The pelvis of a small humanoid robot needs its rear half closed, to keep fingers and dust away from two hip drives; 500 are needed a year. Measured from the middle of the hip axis (x sideways, y rearward, z up), the metal pelvis is 80 mm wide and rounded at 45 mm radius, with its top, 60 mm deep (y = -30 to 30), at z = 48. The drives' collars, 88 mm across, stand against its sides from x = ±40 outward, and a post of 60 x 46 mm (x by y) rises from the top. A front cover meets this one at y = 0. For attachment there is a web from y = -27 to -12 with 3.4 mm holes at x = ±12, z = 42.5, and the front cover has bosses for 2.9 mm tapping screws in front of it. A pocket from x = -20 to 20 and z = 27.5 to 47.5 leads from the rear to that web. The cover carries only knocks, indoors.

Only knocks load this cover, and its shape is a curved band, so it is moulded in PC-ABS with a 2 mm wall. The band is 79 mm wide, which leaves 0.5 mm to each drive collar. Below the hip axis its inside is 1 to 2 mm clear of the pelvis's 45 mm curve. A notch in the top passes the post with 0.3 mm to spare.

The web lies 12 mm beyond the parting, so two hollow posts reach through the pocket to it. Each has a 2 mm floor under the screw's head and a 6.2 mm well for the driver. One pair of screws then clamps both covers to the web, and no screw shows at the front. The price is a pair of slender mould cores nearly 60 mm long; 0.6° of draft lets them out.

The top slopes by 1.2° so that the part leaves the mould rearward, and ends in a bevel 10 mm deep.

Under the bevel, a plain band would leave an opening at each end, beside the pelvis, about 16 mm wide and 24 mm high, through which a finger reaches the drives. So each end has a 2 mm wall across that corner, flush with the band's edge and reaching to 1 mm from the pelvis. Its inner corner is rounded at 10 mm, as the pelvis has an 11 mm fillet there. The wall starts 10 mm above the hip axis, where the band itself is about 2 mm from the pelvis. Inside, it has 1° of draft, as the part shrinks onto the core between the two walls.

CAD program (CadQuery, mm):

```python
"""Rear pelvis cover."""

import math
import cadquery as cq

WALL = 2
WELL_D = 6.2
WELL_WALL = 1.3
WELL_FLOOR = 2
PELVIS_TOP = 48
PELVIS_R = 45
PELVIS_DEPTH = 30
PELVIS_FILLET = 11  # where its curve meets its flat rear
POST = (60, 46)
PELVIS_COVER, PELVIS_BEVEL, PELVIS_WEB, PELVIS_SCREWS = (39.5, 48, 51.5), (10, 9), (-27, -12), [(-12, 42.5), (12, 42.5)]  # half width, radius, top


def spun(profile):
    """The solid of revolution of (r, y) points about y."""
    return cq.Workplane("XY").polyline(profile).close().revolve(360, (0, 0, 0), (0, 1, 0))


def span(x, y, z):
    """A box between pairs of coordinates."""
    return cq.Workplane("XY", origin=(x[0], y[0], z[0])).box(x[1] - x[0], y[1] - y[0], z[1] - z[0], centered=False)


def band(wall, extended=False):
    """The band's (y, z) profile; extended carries its top and bottom lines on past its front."""
    r, top = PELVIS_COVER[1] - wall, PELVIS_COVER[2] - wall
    low, corner = (-wall / 4, -r - 0.6), (r, -r + 0.4)
    bevel, high = (r - PELVIS_BEVEL[0] + 0.4 * wall, top - 0.5), (-wall / 4, top + 0.3)
    if extended:
        low = (2 * low[0] - corner[0], 2 * low[1] - corner[1])
        high = (2 * high[0] - bevel[0], 2 * high[1] - bevel[1])
    return (
        cq.Sketch()
        .polygon([low, corner, (r, top - PELVIS_BEVEL[1] + 0.4 * wall), bevel, high, low])
        .vertices(cq.selectors.NearestToPointSelector((*corner, 0)))
        .fillet(PELVIS_COVER[1] - 1.5 - wall)
        .reset()
    )


def pelvis_skin(wall):
    """A band round the pelvis, open at both sides, with a bevel along its top."""
    half = PELVIS_COVER[0] + wall
    if wall:
        return cq.Workplane("YZ").placeSketch(band(wall)).extrude(half, both=True)
    # the ends are chamfered, 1 deep and 5 long, all round but at the front
    profile = band(0, extended=True)
    end = (
        cq.Workplane("YZ", origin=(half - 5, 0, 0))
        .placeSketch(profile)
        .extrude(5, taper=math.degrees(math.atan(1 / 5)))
    )
    return (
        cq.Workplane("YZ")
        .placeSketch(profile)
        .extrude(half - 5, both=True)
        .union(end)
        .union(end.mirror("YZ"))
        .intersect(span((-60, 60), (0, 60), (-60, 60)))
    )


def post_way():
    return span((-POST[0] / 2 - 0.3, POST[0] / 2 + 0.3), (-POST[1] / 2 - 0.3, POST[1] / 2 + 0.3), (PELVIS_TOP, 60))


def pelvis_cover():
    return pelvis_skin(0).cut(pelvis_skin(WALL)).cut(post_way())


def end_walls():
    """A wall across the corner at each end of the band, 1 from the pelvis; the room between them is drafted for the core."""
    half, rear, edge = PELVIS_COVER[0], PELVIS_COVER[1], PELVIS_DEPTH + 1
    corner = (
        cq.Sketch()
        .polygon([(edge, 10), (60, 10), (60, 60), (edge, 60), (edge, 10)])
        .circle(PELVIS_R + 1, mode="s")
        .vertices(cq.selectors.NearestToPointSelector((edge, math.sqrt((PELVIS_R + 1) ** 2 - edge**2), 0)))
        .fillet(PELVIS_FILLET - 1)
        .reset()
    )
    room = (
        cq.Workplane("XY")
        .polyline([
            (WALL - 0.3 - half, PELVIS_DEPTH),
            (half - WALL + 0.3, PELVIS_DEPTH),
            (half - WALL, rear),
            (WALL - half, rear),
        ])
        .close()
        .extrude(60)
    )
    return (
        cq.Workplane("YZ")
        .placeSketch(corner)
        .extrude(half, both=True)
        .intersect(pelvis_skin(0.75 * WALL))  # it ends inside the band's wall
        .cut(room)
    )


cover = pelvis_cover().union(end_walls())

# Hollow posts from the band's wall down to each place, with a recessed screw in each
reach = pelvis_skin(WALL / 2).union(span((-30, 30), (-20, 5), (30, 49)))
length = 90
widening = length * math.tan(math.radians(0.6))
post_r = WELL_D / 2 + WELL_WALL
post = spun([(0, 0), (post_r, 0), (post_r + widening, length), (0, length)])
well = spun([
    (0, -1),
    (1.7, -1),
    (1.7, WELL_FLOOR),
    (WELL_D / 2, WELL_FLOOR),
    (WELL_D / 2 + widening, length),
    (0, length),
])
places = [(x, PELVIS_WEB[1], z) for x, z in PELVIS_SCREWS]
for place in places:
    cover = cover.union(post.translate(place).intersect(reach))
for place in places:
    cover = cover.cut(well.translate(place))

result = cover
```
